Insulation is needed for one phase bar of a 690 V busway, 3,000 a year. Origin: the bar's centre; y along, z up.

- Bar: 60 high, 4 thick, 700 long, with round edges. Near both ends it steps 9.2 sideways, both times toward +x, between y 257.5 and 292.5. Joint packs need the last 45 bare.
- Contact blade: already welded on when the insulation is fitted. It is 4 thick and 30 long, at y -64.5, and rises from its weld at z 28 to z 49. Compound poured later covers everything there up to z 33.8. Above that the blade must be bare.
- Neighbours: other insulated bars press on both faces inside the housing, which is 500 long. Up to 25 W of heat crosses one face.
- Voltage: 8 kV impulse between bars.
- Temperature: about 60 °C in use, and some 120 K more after a 1 s short circuit.

The insulation has to pass heat as well as stop voltage, which calls for thin film without air. Two turns of 0.2 polyester make 0.4, and a pinhole in one layer is covered by the other. The heat costs little: 25 W over 0.06 x 0.5 m is 830 W/m², and across 0.4 mm at 0.15 W/mK that is about 2 K.

The film is 610 long, which leaves 45 bare at each end. Its turns begin and end under the bar's lower edge, so no lap thickens the faces. It is shrunk on to follow the bends, and a hot-melt lining holds it.

Because the contact blade is already in place, each turn has an H-shaped slit that drops over it. The two flaps turn up against the blade's faces and stand 3.5 high from the weld, to z 31.5. The compound therefore buries them by 2.3.

A short circuit takes the film to about 180 °C, past its 130 °C class. That is to be tested.

CAD program (FreeCAD, mm):

```python
"""L1 sleeve."""

import math
import FreeCAD as App
import Part
from FreeCAD import Vector

OVERALL_L = 700
BAR_H = 60
BAR_T = 4
EARTH_T = 2
FILM = 0.4  # two full turns of 0.2 polyester, which start and end under the bar's lower edge: no lap adds to the stack's width
BARE_L = 45  # contact face for the maker's single-bolt joint pack
END_PITCH = 14  # pole pitch of that joint pack
KNEE_Y = 257.5
FAN_L = 35
BEND_R = 20
STACK_PITCH = BAR_T + 2 * FILM
STACK_W = 4 * STACK_PITCH + EARTH_T + 2 * FILM
STEP = {"PE": -2, "L3": -1, "L2": 0, "L1": 1, "N": 2}  # each pole's place, counted from the straight bar
THICK = {pole: EARTH_T if pole == "PE" else BAR_T for pole in STEP}
MIDDLE_X = STACK_W / 2 - 2.5 * STACK_PITCH
STACK_X = {pole: MIDDLE_X + step * STACK_PITCH + (BAR_T - THICK[pole]) / 2 for pole, step in STEP.items()}
FAN = {pole: MIDDLE_X + step * END_PITCH - STACK_X[pole] for pole, step in STEP.items()}
LIVE = ("L1", "L2", "L3", "N")
TAB_L = 30
TAB_T = 4
TAB_PITCH = 43
TAB_SEAT = BAR_T / 2  # the bar's round edge is milled away here, for a square butt weld through the whole section
FLAP_H = math.pi * (BAR_T + FILM) / 4  # the film is slit over the seat, and each half of its crown stands up beside the tab
TAB_Y = {pole: (place - 1.5) * TAB_PITCH for place, pole in enumerate(LIVE)}


def bar_section(skin=0):
    """Flat bar, grown by a skin."""
    r = BAR_T / 2 + skin
    h = (BAR_H - BAR_T) / 2
    return Part.Wire([
        Part.LineSegment(Vector(r, 0, -h), Vector(r, 0, h)).toShape(),
        Part.Arc(Vector(r, 0, h), Vector(0, 0, h + r), Vector(-r, 0, h)).toShape(),
        Part.LineSegment(Vector(-r, 0, h), Vector(-r, 0, -h)).toShape(),
        Part.Arc(Vector(-r, 0, -h), Vector(0, 0, -h - r), Vector(r, 0, -h)).toShape(),
    ])


def filleted_path(points, radius):
    """A polyline with its inner corners rounded."""
    edges = []
    start = points[0]
    for before, corner, after in zip(points, points[1:], points[2:]):
        u = (before - corner).normalize()
        v = (after - corner).normalize()
        half_turn = (math.pi - u.getAngle(v)) / 2
        setback = radius * math.tan(half_turn)
        arc_start = corner + u * setback
        arc_end = corner + v * setback
        arc_mid = corner + (u + v).normalize() * (radius / math.cos(half_turn) - radius)
        edges.append(Part.LineSegment(start, arc_start).toShape())
        edges.append(Part.Arc(arc_start, arc_mid, arc_end).toShape())
        start = arc_end
    edges.append(Part.LineSegment(start, points[-1]).toShape())
    return Part.Wire(edges)


def fanned_strip(pole, length, skin=0):
    """A pole's section, grown by a skin, along its path: straight in the housing, set out to the joint's pitch at both ends."""
    half = length / 2
    fan = FAN[pole]
    section = bar_section(skin).translated(Vector(fan, -half, 0))
    path = filleted_path([
        Vector(fan, -half, 0),
        Vector(fan, -KNEE_Y - FAN_L, 0),
        Vector(0, -KNEE_Y, 0),
        Vector(0, KNEE_Y, 0),
        Vector(fan, KNEE_Y + FAN_L, 0),
        Vector(fan, half, 0),
    ], BEND_R)
    return path.makePipeShell([section], True, False)


def tab_root(pole, skin=0):
    """The foot of a live tab between the film's two flaps, grown by a skin on its faces"""
    width = TAB_T + 2 * skin
    corner = Vector(-width / 2, TAB_Y[pole] - TAB_L / 2, BAR_H / 2 - TAB_SEAT)
    return Part.makeBox(width, TAB_L, FLAP_H, corner)


pole = "L1"

film = fanned_strip(pole, OVERALL_L - 2 * BARE_L, FILM)
film = film.fuse(tab_root(pole, FILM))
film = film.cut(tab_root(pole))
film = film.cut(fanned_strip(pole, OVERALL_L))

result = film
Part.show(result)
```
